A diver opens the battery cover of an underwater scooter by pushing this knob forward with a thumb, perhaps gloved. It moves a slider inside the hull. Datum: the fixing screw's vertical axis at the knob's mid-height; x outward, y forward.

- Slider: a pocket 9 wide between two ribs, from x −3.8 to 5, with a flat boss 2.2 above the datum. A 2.2 mm tapping screw comes from below.
- Hull: a slot 15.6 long and 4.8 high lets the knob travel 6. The thumb recess round it has its floor at x 14.5.
- Nothing may stand beyond x 18.5, the pod's widest line.
- Return spring: 5.4 N shut, 10.8 N open. Allow 20 N at the thumb.
- Salt water, sand and sun, without lubrication.
- Yearly need: 3,000.

It has to slide wet and ungreased past the hull's plastic, so I choose acetal, moulded. It must be a UV-stabilised grade, for plain acetal chalks and turns brittle in the sun. The body is a plain bar, 22.1 long, 9 wide and 4.4 high. It fills the slider's pocket, so the ribs keep it square and the single screw only clamps. In the hull's slot it has 0.2 mm above and below.

The tip ends at x 18.3, inside the pod's widest line, and stands 3.8 proud of the recess. Its outer face is highest over the aft 3 mm and falls by 1.4 toward the front, which makes a ridge for the thumb to push on.

With 20 N at the tip, 13 mm beyond the ribs, the bar sees about 5 MPa. It could be thinner, but the thumb needs the width. The mould parts at half height, with 1° of draft each way, and the edges are rounded by 0.6.

The part in CadQuery (millimetres):

```python
"""Latch knob. Here x is measured from the pod's middle, so the brief's datum, the screw's axis, lies at x 49."""

import cadquery as cq

SMALL_CLEAR = 2.5
LATCH_X = 45
KNOB_SIZE = (9, 4.4)
KNOB_TIP = 67.3
KNOB_SCREW_X = 49


def rounded(corners):
    """A sketch from corners x, y, radius."""
    points = [(x, y) for x, y, _ in corners]
    sketch = cq.Sketch().polygon(points + points[:1])
    for x, y, r in corners:
        sketch = sketch.reset().vertices(cq.selectors.NearestToPointSelector((x, y, 0))).fillet(r)
    return sketch.reset()


half, height, heel = KNOB_SIZE[0] / 2, KNOB_SIZE[1] / 2, LATCH_X + 0.2
outline = [(heel, -half, 1), (KNOB_TIP, -half, 0.8), (KNOB_TIP, -half + 3, 2), (KNOB_TIP - 1.4, half, 1.5), (heel, half, 1)]  # a ridge for the thumb at its aft edge
knob = (
    cq.Workplane("XY")
    .placeSketch(rounded(outline))
    .extrude(height, taper=1.0)
    .faces(">Z")
    .edges()
    .fillet(0.6)
    .mirror("XY", union=True)
    .faces(">Z")
    .workplane(origin=(KNOB_SCREW_X, 0, 0))
    .hole(SMALL_CLEAR)
)

result = knob
```
